- Trails a masking disc of 136 mm diameter beside a paint nozzle, and lets it follow the turf.
- Datum: the pivot axis, 240 mm above level ground; y forward, z up.
- Pivot: a 10 mm stainless pin, fixed in the arm, turns in a hanger on the outer side.
- Disc axle: 128 mm behind and 167 mm below. It turns in a plastic bush of 10 mm outside diameter and 5 mm length, flange included, pressed into the arm.
- A 6 mm cross rod raises the arm from a point 9 mm ahead and 151 mm below. An actuator pulls the rod up and back, 31 degrees from upright. It swings on a top pin 77 mm behind and 8 mm below the pivot, which can rise 13 mm in slots. For marking, it lets the rod out 13 mm further. With the rod at rest, the ground must still be able to lift the disc by 25 mm.
- The arm may take up 5 mm across, between disc and hanger.
- Loads: 100 N at the rod if the disc is caught. 20 N sideways at the disc axle may move it 3 mm at most.
- Wet paint and grass, scraped clean; 4,000 a year.

Scraping and wet paint rule out a coating, so the arm is bare stainless 304, laser-cut from 4 mm sheet and tumbled smooth.

It is an L: down from the pivot, then back to the disc. Being caught hardly loads it: about 55 N down at the disc gives some 7 MPa at the knee. Side stiffness decides the thickness. With 20 N sideways, bending and twist add up to about 2 mm.

The slot for the cross rod is 6.3 mm wide and 29 mm between its end centres. The rod lifts by the rear end. When the ground pushes up, the arm swings 11 degrees along the slot and the disc rises 28 mm, while the rod all but stays put. The slot is straight and strays up to 0.6 mm from the rod's arc, more than the play of 0.15 mm a side, so the actuator swings by about 1 mm at the rod to let it pass.

With the rod let out for marking, the arm hangs 11 degrees lower, and the same swing lifts the disc only 21 mm. The first 16 mm only bring it up to level ground, as its lower edge hangs 256 mm below the pivot. That leaves 5 mm for bumps, 20 mm short of the need. The actuator's top pin makes it up: it rises in its slots, the rod gives way, and the disc can go over 20 mm further, to 29 mm above level ground.

The holes for pin and bush are both 10 mm. They are cut under size and reamed, because a laser edge is too rough for a close fit. Outer corners are rounded by 11 to 18 mm, so that grass slides off.

CAD program (FreeCAD, mm):

```python
"""Arm. Origin on the pivot; drawn flat, with x forward, y up and z across. The cross rod lifts it by the rear end of the slot, and leaves it free to ride over bumps."""

import math

import FreeCAD as App
import Part
from FreeCAD import Vector

ARM_T = 4
ARM_PLAN = [(-13, 13), (9, 13), (59, -158), (-143, -187.5), (-148.5, -152), (-13, -132)]
ARM_RADII = (11, 11, 18, 17.5, 17.5, 18)
DISC_AT, ROD_AT, SLOT_END = (-128, -167), (9, -151), (38, -147)
BUSH_OD = 10
PIVOT_D = 10
CROSS_ROD_D = 6


def figure(points, radii):
    """A closed outline, rounded at its corners."""
    points = [Vector(x, y, 0) for x, y in points]
    corners = []
    for i, (corner, radius) in enumerate(zip(points, radii)):
        back = (points[i - 1] - corner).normalize()
        ahead = (points[(i + 1) % len(points)] - corner).normalize()
        half = back.getAngle(ahead) / 2
        reach = radius / math.tan(half)
        middle = corner + (back + ahead).normalize() * (radius / math.sin(half) - radius)
        corners.append((corner + back * reach, middle, corner + ahead * reach))
    edges = []
    for arc, following in zip(corners, corners[1:] + corners[:1]):
        edges.append(Part.Arc(*arc).toShape())
        edges.append(Part.LineSegment(arc[2], following[0]).toShape())
    return Part.Face(Part.Wire(edges))


def slot(start, end, width):
    """A slot with round ends, from the centre of one end to that of the other."""
    start, end = Vector(*start, 0), Vector(*end, 0)
    along = (end - start).normalize() * (width / 2)
    side = Vector(-along.y, along.x, 0)
    return Part.Face(Part.Wire([
        Part.Arc(start + side, start - along, start - side).toShape(),
        Part.LineSegment(start - side, end - side).toShape(),
        Part.Arc(end - side, end + along, end + side).toShape(),
        Part.LineSegment(end + side, start + side).toShape(),
    ]))


arm = figure(ARM_PLAN, ARM_RADII).extrude(Vector(0, 0, ARM_T))
arm = arm.cut(Part.makeCylinder(PIVOT_D / 2, ARM_T))
arm = arm.cut(Part.makeCylinder(BUSH_OD / 2, ARM_T, Vector(*DISC_AT, 0)))
arm = arm.cut(slot(ROD_AT, SLOT_END, CROSS_ROD_D + 0.3).extrude(Vector(0, 0, ARM_T)))

result = arm
Part.show(result)
```
